Drips and glue strings fall daily on a glue robot's bridge, and this cover keeps them off the rails and belt of the cross axis while the carriage runs behind it and the head in front. Taking heights from the beam's underside and depths from the columns' front faces, it is held at both ends on blocks cut to suit its section, with front faces 14.5 mm deep and M4 screws 341 mm either side of the middle at heights 34 and 66 mm; the carriage's face passes at depth 7 mm, the head's saddle at 18 mm, and the saddle's arms reach round at heights below 8.5 and above 91.5 mm. Nothing may stand out past the columns' outer faces, 350 mm from the middle, and a wiping hand pressing 10 N at mid-length must not push the cover on to the carriage; the yearly need is 300.

Stiffness decides this part, because it hangs free for 682 mm between its screws with moving parts close on both sides. A flat strip 83 mm wide and 1.5 mm thick has only 83 × 1.5³ / 12 = 23 mm⁴. I lean the top and bottom edges back by 6.5 mm, which brings the section to about 470 mm⁴.

In steel, 10 N at the middle then bends it 10 × 682³ / (48 × 210,000 × 470) = 0.7 mm. The rear edges stand 1.2 mm ahead of the carriage, so they stay clear. Aluminium would give three times as much, 2 mm, and rub.

The cover is 80 mm high, which leaves 1.5 mm to the saddle's arms above and below, and its face runs 2 mm behind the saddle. It is 696 mm long, 2 mm short of the columns' outer faces at each end. Laser cutting, two bends and powder coat need no dedicated tool at 300 a year.

The part in CadQuery (millimetres):

```python
"""X cover. x from the columns' front, z from the beam's underside."""

import math
import cadquery as cq

BOTH = (-1, 1)
CLEAR = {3: 3.4, 4: 4.5, 5: 5.5, 6: 6.6, 8: 9}
COLUMN_X = 70
COLUMN_W = 100
COLUMN_FRONT = COLUMN_X + COLUMN_W / 2
BEAM_Z = 393
X_COVER_HALF, COVER_T = 348, 1.5
X_COVER = [(129.5, 403), (136, 416), (136, 470), (129.5, 483)]
X_COVER_SCREW_Y, X_COVER_SCREW_Z = 341, (427, 459)

# The sheet's front line, and its back line one thickness behind
front = [(x - COLUMN_FRONT, z - BEAM_Z) for x, z in X_COVER]
(x0, z0), (x1, z1), (_, z2), (_, z3) = front
bend = math.atan2(x1 - x0, z1 - z0)
edge_x, edge_z = COVER_T * math.cos(bend), COVER_T * math.sin(bend)
mitre = COVER_T * math.tan(bend / 2)
back = [
    (x0 - edge_x, z3 - edge_z),
    (x1 - COVER_T, z2 - mitre),
    (x1 - COVER_T, z1 + mitre),
    (x0 - edge_x, z0 + edge_z),
]

cover = (
    cq.Workplane("XZ")
    .workplane(offset=-X_COVER_HALF)
    .polyline(front + back)
    .close()
    .extrude(2 * X_COVER_HALF)
)

# Bends: inside radius equal to the thickness
cover = cover.edges("|Y").edges(">>X[-2]").fillet(COVER_T)
cover = cover.edges("|Y").edges(">X").fillet(2 * COVER_T)

screws = (
    cq.Workplane("YZ")
    .pushPoints([(s * X_COVER_SCREW_Y, z - BEAM_Z) for s in BOTH for z in X_COVER_SCREW_Z])
    .circle(CLEAR[4] / 2)
    .extrude(20)
)

result = cover.cut(screws)
```
